- Job: tie the two side rails of a wheeled site machine together. One of the two pieces in each machine also carries its uprights.
- Side rails: 20 mm high, inner faces 360 mm apart. Tops must be flush, as the uprights stand on this level.
- Uprights: two, each with a foot 40 mm along the side rails and 20 mm across, centred 40 mm inside each side rail's inner face.
- Load: each upright presses down with up to 1.5 kN when the hoist is pulled hardest. A parked column adds 420 N, at worst at mid length.
- The floor is 90 mm below the side rails' undersides, and that clearance must stay.
- Building sites: wet floors, knocks.
- 800 a year.

The part is a beam 360 mm long that may be only 20 mm high. I lay 40 × 20 × 2 mm S235 box tube flat. It matches the side rails' height, keeps the floor clearance, and its 40 mm width reaches under the whole of each upright's foot. The tube's edges are rounded to 3 mm, so 34 mm of that width is flat, and the weld must fill the gap under the foot's outer 3 mm on each side.

Bending is 1,500 N × 40 mm from the uprights plus 420 N × 360 mm / 4 from the column, 98 N m in all. The flat tube's section modulus, with its rounded corners, is 1,376 mm³, so the stress is 71 MPa against a yield of 235 MPa.

Two square saw cuts make the piece. It has no holes, since nothing is screwed to it, and the side rails close its ends. Paint protects the outside.

The model, in CadQuery:

```python
"""Cross rail, drawn on end: z runs along its length from one end, x across its width, and y points up in the machine."""

import cadquery as cq

TUBE_WALL, TUBE_R = 2, 3
RAIL_W, RAIL_H = 40, 20
SIDE_X = 200

w = RAIL_W
h = RAIL_H
length = 2 * SIDE_X - RAIL_W
wall = TUBE_WALL
radius = TUBE_R

bore = (
    cq.Workplane("XY")
    .rect(w - 2 * wall, h - 2 * wall)
    .extrude(length)
    .edges("|Z")
    .fillet(radius - wall)
)

result = (
    cq.Workplane("XY")
    .rect(w, h)
    .extrude(length)
    .edges("|Z")
    .fillet(radius)
    .cut(bore)
)
```
